- Carries an upright electric cylinder and its motor on a machine's two rails. Datum: screw axis, x across, y positive away from the motor.
- Rails: M6 threads at x ±50, y 27.5, -43.5 and -114.5; 86 mm clear between them. Footprint limit 125 x 200 mm.
- Bearing block on top: 66 mm square, held with the barrel by four M5 cap screws from below on a 55 mm square. A round flange, 49.95 mm, stands 2 mm out of its foot; a 24 mm locknut passes below.
- Motor on top, axis at y -92.5: 60 mm square, pilot 50 x 3 mm, M5 screws on a 49.5 or 50 mm square, pulley 36 mm. It must slide 3 mm towards the block and 1 mm away to set a belt. Its screws pass through the base plate into a steel nut plate, 58 x 59 x 6 mm, which lies against the underside and slides with the motor.
- Belt housing below: M4 screws at x ±34, y 36 and -123.
- Load on the screw axis: 5,000 N up or down, and about 6,000 N either way when an overrun hits an end stop.
- Dry, dusty hall; 1,200 a year.

The plate bridges the rails, so bending sets its thickness. At 6,000 N upward, each side carries 3,000 N from the M5 row to the M6 row, 22.5 mm away: 67.5 N m. Over the block's 66 mm, less two 9 mm head bores, 8 mm of plate sees 67,500 / 512 mm³ = 132 MPa. 6061-T6 yields at about 240 MPa and keeps the plate light.

It is milled from plate in two set-ups and anodised black. The outline is 112 x 171 mm.

A 50 mm seat, 2.5 mm deep, centres the block by its flange without touching the flange's end. The motor's seat is a slot 50.2 mm wide and 3.2 mm deep with 4 mm of slide, so the pilot stays guided across while the belt is set. A 40 mm wide opening below it passes the pulley. Four slots, 5.5 mm wide on 49.8 mm spacing, take both screw patterns. The M5 heads sink 5.3 mm into the underside, clear of the housing. The M4 holes are tapped through.

The part in FreeCAD (millimetres):

```python
"""Base plate."""

import FreeCAD as App
import Part
from FreeCAD import Vector

EDGE = 0.5  # broken edges and lead-ins
CLEAR = {3: 3.4, 4: 4.5, 5: 5.5, 6: 6.6}  # clearance holes
HEAD_BORE = {3: 6, 4: 7.5, 5: 9}
TIE_PITCH, TIE_M = 55, 5  # the four corner screws
RETAINER_D = 50
BELT_PITCH = 5
BELT_TEETH = 57
SERVO_TEETH = (20, 20)
CENTRES = (BELT_TEETH - SERVO_TEETH[0]) * BELT_PITCH / 2
PLATE_W, PLATE_BACK, PLATE_FRONT, PLATE_T = 112, 42, -129, 8
PLATE_MID = (PLATE_BACK + PLATE_FRONT) / 2
MOUNT_ACROSS, MOUNT_ALONG, MOUNT_M = 100, 71, 6
HOUSING_ACROSS, HOUSING_ALONG, HOUSING_M = 68, 159, 4
MOTOR_SLOT_PITCH, MOTOR_SLOT_TRAVEL, MOTOR_M = 49.8, 9, 5  # takes both motors' screw patterns
TIE_SINK, PILOT_SEAT, OPENING_D = 5.3, 2.5, 40
MOTOR_SEAT_D, MOTOR_SEAT_H, MOTOR_IN, MOTOR_OUT = 50.2, 3.2, 3, 1  # the motor slides in and out to tension the belt
TIE_HOLES = [(x * TIE_PITCH / 2, y * TIE_PITCH / 2) for x, y in ((1, 1), (-1, 1), (-1, -1), (1, -1))]
MOUNT_HOLES = [(x * MOUNT_ACROSS / 2, PLATE_MID + y * MOUNT_ALONG) for x in (-1, 1) for y in (-x, 0, x)]
HOUSING_BACK_HOLES = [(x * HOUSING_ACROSS / 2, PLATE_MID + HOUSING_ALONG / 2) for x in (-1, 1)]
HOUSING_EAR_HOLES = [(x * HOUSING_ACROSS / 2, PLATE_MID - HOUSING_ALONG / 2) for x in (1, -1)]
MOTOR_SCREWS = [(x * MOTOR_SLOT_PITCH / 2, y * MOTOR_SLOT_PITCH / 2) for x, y in ((1, 1), (-1, 1), (-1, -1), (1, -1))]
MOTOR_SLOTS = [(x, y - CENTRES) for x, y in MOTOR_SCREWS]
MOTOR_SEAT_Y = (MOTOR_IN - MOTOR_OUT) / 2 - CENTRES


def cylinders(points, d, z, height):
    """Upright cylinders of diameter d at points, from height z up."""
    return [Part.makeCylinder(d / 2, height, Vector(x, y, z)) for x, y in points]


def slot(x, y, travel, width, depth):
    """A slot along y, centred on (x, y), from the top face down."""
    r, front, back = width / 2, y - travel / 2, y + travel / 2
    a, b = Vector(x + r, front, 0), Vector(x + r, back, 0)
    c, d = Vector(x - r, back, 0), Vector(x - r, front, 0)
    wire = Part.Wire([
        Part.makeLine(a, b),
        Part.Arc(b, Vector(x, back + r, 0), c).toShape(),
        Part.makeLine(c, d),
        Part.Arc(d, Vector(x, front - r, 0), a).toShape(),
    ])
    return Part.Face(wire).extrude(Vector(0, 0, -depth))


plate = Part.makeBox(PLATE_W, PLATE_BACK - PLATE_FRONT, PLATE_T, Vector(-PLATE_W / 2, PLATE_FRONT, -PLATE_T))
plate = plate.makeFillet(EDGE, [e for e in plate.Edges if abs(e.Length - PLATE_T) < 0.001])

holes = cylinders(MOUNT_HOLES, CLEAR[MOUNT_M], -PLATE_T, PLATE_T)
holes += cylinders(HOUSING_BACK_HOLES + HOUSING_EAR_HOLES, HOUSING_M, -PLATE_T, PLATE_T)
holes += cylinders(TIE_HOLES, CLEAR[TIE_M], -PLATE_T, PLATE_T)
for hole in holes:
    plate = plate.cut(hole)
for bore in cylinders(TIE_HOLES, HEAD_BORE[TIE_M], -PLATE_T, TIE_SINK):
    plate = plate.cut(bore)

# the retainer's flange centres the block here
plate = plate.cut(Part.makeCylinder(OPENING_D / 2, PLATE_T, Vector(0, 0, -PLATE_T)))
plate = plate.cut(Part.makeCylinder(RETAINER_D / 2, PILOT_SEAT, Vector(0, 0, -PILOT_SEAT)))
rim = [
    e for e in plate.Edges
    if isinstance(e.Curve, Part.Circle)
    and abs(2 * e.Curve.Radius - RETAINER_D) < 0.001
    and e.Curve.Center.Length < 0.001
]
plate = plate.makeChamfer(EDGE, rim)

for width, depth in ((MOTOR_SEAT_D, MOTOR_SEAT_H), (OPENING_D, PLATE_T)):  # motor pilot, and the way for its pulley
    plate = plate.cut(slot(0, MOTOR_SEAT_Y, MOTOR_IN + MOTOR_OUT, width, depth))
for x, y in MOTOR_SLOTS:  # tensioning slots
    plate = plate.cut(slot(x, y, MOTOR_SLOT_TRAVEL, CLEAR[MOTOR_M], PLATE_T))

result = plate.removeSplitter()
Part.show(result)
```
